Please design the front half of the forearm's gear case. It carries the front bearing of the hollow spindle that holds the forearm. Zero is the joint face and the spindle's axis; sizes are (left, up), in mm.

The aluminium housing has M6 threads at (135, –125), (137, –25), (92, 18), (46, 64), (–62, 62), (–64, –72), (–6, –128), (64, –131) and 6 mm dowels at (–67, 46), (112, –132). The spindle's bearing, 110 × 13, lies 46 to 59 mm ahead of the joint; a 110 × 9 seal goes in front. The forearm turns from 76 mm on. The spindle's collar, 106 across, reaches 11 mm in. A countershaft bearing, 32 × 10, stands at (56.2, –48.9) against the joint, with a 0.5 mm shim. A pin gauge needs a 4 mm hole 50 mm ahead and 76 mm up.

Load: 5 kN radially in an emergency stop. Oil inside, 30 K warm. 800 a year.

Two bearing seats at different depths, an oil room and an outline with eight screws make a casting. At 800 a year a sand pattern pays and a die does not. A356 grows with the housing as both warm up, so the gear centres stay together.

Warm aluminium also lets go of a steel bearing. The spindle's seat is therefore bored 0.05 mm under 110, and the ring goes in with the cover heated. The nose round it keeps 10 to 12 mm of metal and ends at 73 mm, 3 mm short of the forearm. The seal uses the same bore.

The front wall is 9 mm thick, with two ribs from the nose toward the lower left. The cored room leaves a boss for the countershaft's bearing. The collar turns in a 108 mm recess, and between the two the wall is thinnest: 74.5 – 54 – 16 = 4.5 mm.

The screws stand on 18 mm of metal, in pockets open to the edge, so they hold no casting sand or dirt. A drain plug sits low at (67, –112), and the gauge hole has a raised pad.

The model, in CadQuery:

```python
"""Gear cover. x points forward, y to the left and z up; the joint face lies at x = 132 and the spindle's axis at y = 0, z = 200."""

import math
import cadquery as cq


def polar(r, angle, centre=(0, 0)):
    return centre[0] + r * math.cos(math.radians(angle)), centre[1] + r * math.sin(math.radians(angle))


def oblong(u, v, r):
    return [(u[1] - r, v[0] + r, r), (u[1] - r, v[1] - r, r), (u[0] + r, v[1] - r, r), (u[0] + r, v[0] + r, r)]


def grown(outline, by):
    return [(u, v, r + by) for u, v, r in outline]


def centres(a, b):
    return a["module"] * (a["teeth"] + b["teeth"]) / 2


ELBOW_RISE = 200
ROLL = (0, ELBOW_RISE)
STOCK = 3  # on cast faces that are machined
SHIM = 0.5  # picked at assembly for no end play
SHRINK_FIT = 0.05  # P7; keeps an outer ring tight in an aluminium seat that is 30 K warm
WHEEL_4 = dict(module=1, teeth=132)
COUNTER_PINION = dict(module=1, teeth=17)
BEARING_71817 = dict(bore=85, outside=110, width=13)
BEARING_6201 = dict(bore=12, outside=32, width=10)
GEAR_JOINT = 132
GEAR_FRONT = 168
NOSE_END = 205
GEAR_CASE = [(126, 84, 24), (126, 166, 24), (36, 254, 24), (0, 255, 24), (-54, 253.5, 24), (-54, 128, 24), (-6, 82, 24)]
COVER_ROOM = [(2, 94, 12), (116, 92, 14), (116, 160, 14), (98, 178, 12), (56, 148, -30), (8, 160, 10), (-42, 160, 10), (-42, 134, 10)]
COUNTER_ANGLE = -41
COUNTER_AT = polar(centres(WHEEL_4, COUNTER_PINION), COUNTER_ANGLE, ROLL)
GEAR_COVER_SCREWS = [(135, 75), (137, 175), (92, 218), (46, 264), (-62, 262), (-64, 128), (-6, 72), (64, 69)]
SCREW_FACE = GEAR_JOINT + 18 + STOCK
GEAR_DOWELS = [(-67, 246), (112, 68)]
NOSE = [(0, GEAR_FRONT - 5), (138, GEAR_FRONT - 5), (126, NOSE_END + 2), (0, NOSE_END + 2)]
NOSE_BEARING = 178
COUNTER_SHIM_X = GEAR_JOINT + BEARING_6201["width"]  # the shim lies in the cover, which slides off this bearing
SCALLOPS = [[(*spot, 7), (*polar(22, angle, spot), 14)] for spot, angle in zip(GEAR_COVER_SCREWS, (-45, 25, 45, 70, 135, 200, -100, -90))]  # the screws' pockets open to the edge
COVER_RIBS = [[(*polar(60, angle, ROLL), 4), (*polar(reach, angle, ROLL), 4)] for angle, reach in ((-24, 150), (-52, 160))]
COVER_DRAIN = (67, 88)


def tangents(outline):
    """For each circle of an outline: where the line arrives, the middle of the arc, and where the next line leaves."""
    normals = []
    for (u0, v0, r0), (u1, v1, r1) in zip(outline, outline[1:] + outline[:1]):
        normals.append(math.degrees(math.atan2(v1 - v0, u1 - u0) - math.acos((r0 - r1) / math.hypot(u1 - u0, v1 - v0))))
    arcs = []
    for (u, v, r), a, b in zip(outline, normals[-1:] + normals, normals):
        sweep = (b - a) % 360 if r > 0 else -((a - b) % 360)
        arcs.append([polar(r, a + sweep * f, (u, v)) for f in (0, 0.5, 1)])
    return arcs


def across(level):
    """The workplane whose x and y are u and v."""
    return cq.Workplane("YZ", origin=(level, 0, 0))


def wire_of(outline, level):
    arcs = tangents(outline)
    path = across(level).moveTo(*arcs[0][0])
    for arc, following in zip(arcs, arcs[1:] + arcs[:1]):
        path = path.threePointArc(arc[1], arc[2]).lineTo(*following[0])
    return path.close().val()


def turned(profile, spot):
    """A profile of diameters and levels, revolved about an axis along x."""
    return (
        cq.Workplane("XY", origin=(0, *spot))
        .polyline([(x, d / 2) for d, x in profile])
        .close()
        .revolve(360, (0, 0, 0), (1, 0, 0))
    )


def drafted(outline, parting, level, edge, draft):
    """A cast lump that is widest at the parting and has a rounded edge at its end."""
    narrow = grown(outline, -abs(level - parting) * math.tan(math.radians(draft)))
    lump = cq.Solid.makeLoft([wire_of(outline, parting), wire_of(narrow, level)], True)
    return cq.Workplane(obj=lump).faces(">X" if level > parting else "<X").edges().fillet(edge)


def drill_point(d):
    """Drills to 25 have a point of 140 degrees, larger ones a flat bottom."""
    return d / 2 * math.tan(math.radians(20)) if d <= 25 else 0


def gauge_hole(spot, top, d=4, depth=8):
    """One of a reamed pair across a joint; a pin gauge enters both only at the axis's zero"""
    return (
        cq.Workplane("XZ", origin=(*spot, top))
        .polyline([(0, -depth - drill_point(d)), (d / 2, -depth), (d / 2, 0), (0, 0)])
        .close()
        .revolve(360, (0, 0, 0), (0, 1, 0))
    )


# casting
cover = drafted(GEAR_CASE, GEAR_JOINT - STOCK, GEAR_FRONT, 5, draft=2)
for outline in SCALLOPS:
    cover = cover.cut(drafted(grown(outline, 1), GEAR_FRONT + 1, SCREW_FACE, 1, draft=3))
for outline in COVER_RIBS:
    cover = cover.union(drafted(outline, GEAR_FRONT - 2, GEAR_FRONT + 6, 2, draft=3))
cover = cover.union(turned(NOSE, ROLL).faces(">X").edges().fillet(5))
pad = oblong((-16, 16), (ELBOW_RISE + 50, ELBOW_RISE + 76), 5)
cover = cover.union(drafted(pad, GEAR_FRONT - 8, NOSE_END - 12, 3, draft=2))  # calibration pad
cover = cover.cut(drafted(COVER_ROOM, GEAR_JOINT - 4, GEAR_FRONT - 9, 4, draft=3))

# joint face and nose end
cover = cover.intersect(across(GEAR_JOINT).rect(1000, 1000).extrude(NOSE_END - GEAR_JOINT))

# collar room, spindle way and spindle bearing
seat = BEARING_71817["outside"] - SHRINK_FIT
cover = cover.cut(turned([
    (0, GEAR_JOINT), (110, GEAR_JOINT), (108, GEAR_JOINT + 1), (108, 145),
    (103, 145), (103, NOSE_BEARING),
    (seat, NOSE_BEARING), (seat, NOSE_END - 1), (seat + 2, NOSE_END), (0, NOSE_END),
], ROLL))

# countershaft bearing and bearing relief
seat = BEARING_6201["outside"]
cover = cover.cut(turned([
    (0, GEAR_JOINT), (seat + 1, GEAR_JOINT), (seat, GEAR_JOINT + 0.5), (seat, COUNTER_SHIM_X + SHIM),
    (27, COUNTER_SHIM_X + SHIM), (27, COUNTER_SHIM_X + 2), (0, COUNTER_SHIM_X + 2),
], COUNTER_AT))

# dowels
for spot in GEAR_DOWELS:
    cover = cover.cut(turned([
        (0, GEAR_JOINT), (6, GEAR_JOINT), (6, GEAR_JOINT + 9),
        (5.8, GEAR_JOINT + 9), (5.8, GEAR_JOINT + 10), (0, GEAR_JOINT + 10 + drill_point(5.8)),
    ], spot))

cover = cover.cut(gauge_hole((182, 0), ELBOW_RISE + 76))

# cover screws
cover = cover.copyWorkplane(across(SCREW_FACE)).pushPoints(GEAR_COVER_SCREWS).cboreHole(6.6, 12, STOCK)

# oil drain
cover = cover.copyWorkplane(across(GEAR_FRONT)).pushPoints([COVER_DRAIN]).cboreHole(10, 18, 1.5, 13.5)

result = cover
```
